At the top of a chain lift, the idler sprocket must hang from two long M8 screws that are turned from above to tension the chain. Your part links sprocket and screws.

All sizes are from the sprocket's axis, which runs left to right.
- Axle: an M16 bolt. The sprocket and its two spacers fill 81.3 mm along it.
- Chain: its outside runs on a 40.5 mm radius over the top, and both strands hang down in front and behind.
- Screws: vertical. One is 24 mm left and 17 mm behind the axis, the other 24 mm right and 17 mm in front. They run down past the axle. The upper face they pull on lies 54.8 mm above the axis.

Each strand pulls with up to 2,000 N, so the axle sees 4,000 N. Keep within 50 mm to each side, and within 36 mm behind the axis, where the carriage passes. Quantity: 300 a year.

The load comes up from an axle held at both ends and leaves through two screws above it. A U of 6.35 mm S235, open downward, does this with two bends and no weld.

It is 94 mm wide outside, which leaves the 81.3 mm that sprocket and spacers fill. Its web clears the chain by 8 mm. The legs end 20 mm below the centre of the axle's 16.3 mm holes.

The web is the loaded part. Each leg pulls with 2,000 N, about 20 mm outside its screw. That is 40 N m on a section 60 mm wide less the 8 mm hole, or 113 MPa. The screws also stand 17 mm behind and in front of that pull, which twists the web between them with 34 N m, or 53 MPa in shear. Together that is 145 MPa, about 62% of what S235 yields at. The M8 threads are cut in the web, so the screws move the fork directly.

At 60 mm front to back, the fork reaches 30 mm behind the axis and stays clear of the passing carriage.

CAD program (build123d, mm):

```python
"""Idler fork. The origin is on the web's upper face, 54.75 above the sprocket's axis; x points left, y to the rear and z up."""

from build123d import *

SUB = Mode.SUBTRACT
DOWN = (0, 0, -1)
LEFT = (1, 0, 0)
SIDES = (1, -1)
T15 = 1.52
T19 = 1.9
T3 = 3.04
T5 = 4.76
T6 = 6.35
BEND_R = {T15: 1.6, T19: 2, T3: 3.2, T5: 5, T6: 8}
CHAIN_PITCH = 12.7
SPROCKET_TEETH = 17
CHAIN_LINKS = 392
CHAIN_Y, LIFT_Z = -11, 370
IDLER_Z = LIFT_Z + (CHAIN_LINKS - SPROCKET_TEETH) * CHAIN_PITCH / 2
FORK_HALF, FORK_W, FORK_TOP, FORK_SCREW = 47, 60, 2806, (24, 17)  # its two screws pass the idler's axle, one on each side


def polygon(points):
    """A face through corners (x, y) or (x, y, radius)."""
    if sum(a[0] * b[1] - a[1] * b[0] for a, b in zip(points, [*points[1:], points[0]])) < 0:
        points = points[::-1]
    face = Face(Wire.make_polygon([p[:2] for p in points]))
    for x, y, r in (p for p in points if len(p) == 3):
        face = face.fillet_2d(r, [face.vertices().sort_by_distance((x, y, 0))[0]])
    return face


def drill(d, way, depth, *points):
    add([Solid.make_cylinder(d / 2, depth, Plane(origin=p, z_dir=way)) for p in points], mode=SUB)


def folded(points, t, r=None):
    """Section of a bent sheet whose outside runs through the points; the metal lies to the left, and so do all bends."""
    r, path = r or BEND_R[t], [Vector(p) for p in points]
    ways = [(b - a).normalized() for a, b in zip(path, path[1:])]
    lefts = [Vector(-w.Y, w.X) * t for w in ways]
    inner = [path[0] + lefts[0], *(p + (a + b) / (1 + u.dot(v)) for p, a, b, u, v in zip(path[1:], lefts, lefts[1:], ways, ways[1:])), path[-1] + lefts[-1]]
    def rounded(line, radius):
        return [(p.X, p.Y, radius) if 0 < k < len(line) - 1 else (p.X, p.Y) for k, p in enumerate(line)]
    return polygon(rounded(path, r + t) + rounded(inner, r)[::-1])


FORK_SCREWS = [(s * FORK_SCREW[0], CHAIN_Y + s * FORK_SCREW[1]) for s in SIDES]

low = IDLER_Z - 20 - FORK_TOP
with BuildPart() as p:
    extrude(Plane.XZ * folded([(FORK_HALF, low), (FORK_HALF, 0), (-FORK_HALF, 0), (-FORK_HALF, low)], T6), FORK_W / 2, both=True)
    drill(16.3, LEFT, 2 * FORK_HALF, (-FORK_HALF, 0, IDLER_Z - FORK_TOP))
    drill(8, DOWN, T6, *[(x, y - CHAIN_Y, 0) for x, y in FORK_SCREWS])

result = p.part
```
